- Purpose: close the underside of a ventilated transformer case to a 12.5 mm probe, yet let the cooling air in.
- Air: enough to carry off 250 W at a 20 K rise, through at least 200 cm² of opening.
- Datum: the middle of the case, and the top of the two rail flanges that carry the screen at front and back.
- Rails: uprights 330 mm apart inside; the flanges reach inward to 147 mm from the middle.
- Screws: two M6 through each rail from outside, 117 mm left and right, 22 mm above the flange. Their inner ends lie behind the rail, 40 mm below its top edge.
- Side walls: 508 mm apart inside.
- Fitting: lowered from above, past fixed M6 studs 233 mm left and right. Their tips reach inward to 157 mm from the middle. Pressed-in nuts above them reach inward to 163 mm, and others in the side walls, 131 mm to front and back, to 250 mm left and right of the middle.
- Load: its own weight.
- Place: dry room, with occasional drips.
- Quantity: 500 a year.

Air and the probe set the pattern. Slots 8 mm wide stop a 12.5 mm probe, and 115 of them, 40 mm long, open 115 × 306 mm² = 352 cm². The air needed is 250 / (1.2 × 1000 × 20) = 10 l/s, which passes at only 0.3 m/s.

The screen is 1.5 mm DC01 steel, punched on a turret press, folded and painted. All slots are alike, so one tool makes them, in 23 rows of five with webs of 12 and 15 mm.

It is a shallow tray, 498 × 329.2 mm. That leaves 5 mm at each wall and 0.4 mm at each rail, which the lips spring across when the screws pull up. The lips are 34 mm high and have 8.75 mm holes for pressed-in nuts, so nobody has to hold a loose nut down behind the rail.

Each corner is cut away by 29 × 10 mm. The edge there lies 154.6 mm from the middle, so the tray drops past the studs with 2.4 mm to spare. Its ends pass the nuts in the side walls with 1 mm to spare. The rail flanges lie under the cut corners.

The part in FreeCAD (millimetres):

```python
"""Floor screen."""

import FreeCAD as App
import Part
from FreeCAD import Vector

DEPTH = 338
WALL_T = 2
PANEL_T = 1.5
LIP_PLAY = 0.4  # between each lip and its rail; the lips spring across it under their screws
BASE_Z = 52
RAIL_SCREW_X = 117
RAIL_SCREW_Z = 76
FLOOR_L, FLOOR_LIP_L, FLOOR_LIP_H, FLOOR_NOTCH = 498, 440, 34, 10  # it drops in past the walls' nuts and studs
VENT_L = 40
VENT_W = 8
VENT_PITCH = (20, 55)
FLOOR_VENTS = (23, 5)
CLINCH_HOLE = 8.75
FLOOR_D = DEPTH - 4 * WALL_T - 2 * LIP_PLAY
SIDES = (-1, 1)


def rounded_block(inset, radius):
    """Block along the screen, inset from its outer faces, with its two long bottom edges rounded."""
    block = Part.makeBox(FLOOR_L, FLOOR_D - 2 * inset, FLOOR_LIP_H - inset,
                         Vector(-FLOOR_L / 2, -FLOOR_D / 2 + inset, inset))
    bends = [e for e in block.Edges
             if abs(e.CenterOfMass.x) < 1e-4 and abs(e.CenterOfMass.z - inset) < 1e-4]
    return block.makeFillet(radius, bends)


def slot(length, width, height):
    """Slot along y, centred on the origin, by its overall length."""
    r = width / 2
    y = length / 2 - r
    outline = Part.Wire([
        Part.LineSegment(Vector(r, -y, 0), Vector(r, y, 0)).toShape(),
        Part.Arc(Vector(r, y, 0), Vector(0, y + r, 0), Vector(-r, y, 0)).toShape(),
        Part.LineSegment(Vector(-r, y, 0), Vector(-r, -y, 0)).toShape(),
        Part.Arc(Vector(-r, -y, 0), Vector(0, -y - r, 0), Vector(r, -y, 0)).toShape(),
    ])
    return Part.Face(outline).extrude(Vector(0, 0, height))


half = FLOOR_D / 2
screen = rounded_block(0, 2 * PANEL_T).cut(rounded_block(PANEL_T, PANEL_T))

notch_l = FLOOR_L - FLOOR_LIP_L
notches = [
    Part.makeBox(notch_l, 2 * FLOOR_NOTCH, FLOOR_LIP_H,
                 Vector(sx * FLOOR_L / 2 - notch_l / 2, sy * half - FLOOR_NOTCH, 0))
    for sx in SIDES for sy in SIDES
]
screen = screen.cut(notches)

vent = slot(VENT_L, VENT_W, PANEL_T)
vents = [
    vent.translated(Vector((i - (FLOOR_VENTS[0] - 1) / 2) * VENT_PITCH[0],
                           (j - (FLOOR_VENTS[1] - 1) / 2) * VENT_PITCH[1], 0))
    for i in range(FLOOR_VENTS[0]) for j in range(FLOOR_VENTS[1])
]
screen = screen.cut(vents)

holes = [
    Part.makeCylinder(CLINCH_HOLE / 2, FLOOR_D + 2,
                      Vector(s * RAIL_SCREW_X, -half - 1, RAIL_SCREW_Z - BASE_Z - WALL_T),
                      Vector(0, 1, 0))
    for s in SIDES
]
screen = screen.cut(holes)

result = screen
Part.show(result)
```
